Three leads hang about 850 mm down inside a robot's mast. Their plugs in the head must not carry that weight, nor the shaking on rough floors. Design a holder for the mast's top; 100 a year.

It lies in a pocket 78.6 × 40.6 with 4 mm corners, 4 deep, on a ledge 3.3 wide all round. The pocket is open below and above: the next part fits round its rim, and doesn't cover it.

From the pocket's centre (x across, y toward the tail) the leads pass straight down:
- 4.5 mm data lead at x = -6, y = 13
- 4 mm signal lead at x = 6, y = 13
- 3 mm camera lead at x = 0, y = 0

Their plugs are already fitted and are much larger than the leads, so nothing can be threaded through a closed hole. The insulation must not be cut or crushed.

A soft plate can hold the leads by friction and needs no clamps or screws. I use 4 mm NBR, cut to 78 × 40 so that it fills the pocket flush and rests on the ledge on all sides.

Each hole is 0.3 smaller than its lead: 4.2, 3.7 and 2.7. The rubber squeezes the insulation evenly all round, where a cable tie would pinch it.

Because the plugs are fitted, every hole has a slit 0.8 wide to the nearest practical edge. The rear two open toward the tail and the middle one toward the nose, so no slit crosses another hole. The leads are pressed in sideways. Once the plate lies in its pocket, with 0.3 of play on each side, the walls let the slits open by about 0.6 at most, too little for a lead to slip out. Nothing covers the plate, so it is glued to the ledge once the leads are in; a jolt then can't lift it out.

Between the two rear holes about 8 mm of rubber remains, enough for each to grip on its own. The laser cuts outline, holes and slits in one pass, without a punch tool.

CAD program (CadQuery, mm):

```python
"""Cable grip."""

import cadquery as cq

MAST_Y = -305
DUCT_Y = -292
DATA = 4.5
SIGNAL = 4
THIN = 3
LANE = 6
GRIP = (78, 40, 4)


def make_cable_grip():
    """The head's three leads are pressed into its slits, and hang by it instead of by their plugs"""
    grip = cq.Workplane("XY").box(*GRIP, centered=(True, True, False)).edges("|Z").fillet(4)
    for x, y, d in ((-LANE, DUCT_Y - MAST_Y, DATA), (LANE, DUCT_Y - MAST_Y, SIGNAL), (0, 0, THIN)):
        slit = (
            cq.Workplane("XY", origin=(x, y, 0))
            .circle(d / 2 - 0.15)
            .extrude(GRIP[2])
            .moveTo(0, GRIP[1] / 2 if y else -GRIP[1] / 2)
            .rect(0.8, GRIP[1])
            .extrude(GRIP[2])
        )
        grip = grip.cut(slit)
    return grip


result = make_cable_grip()
```
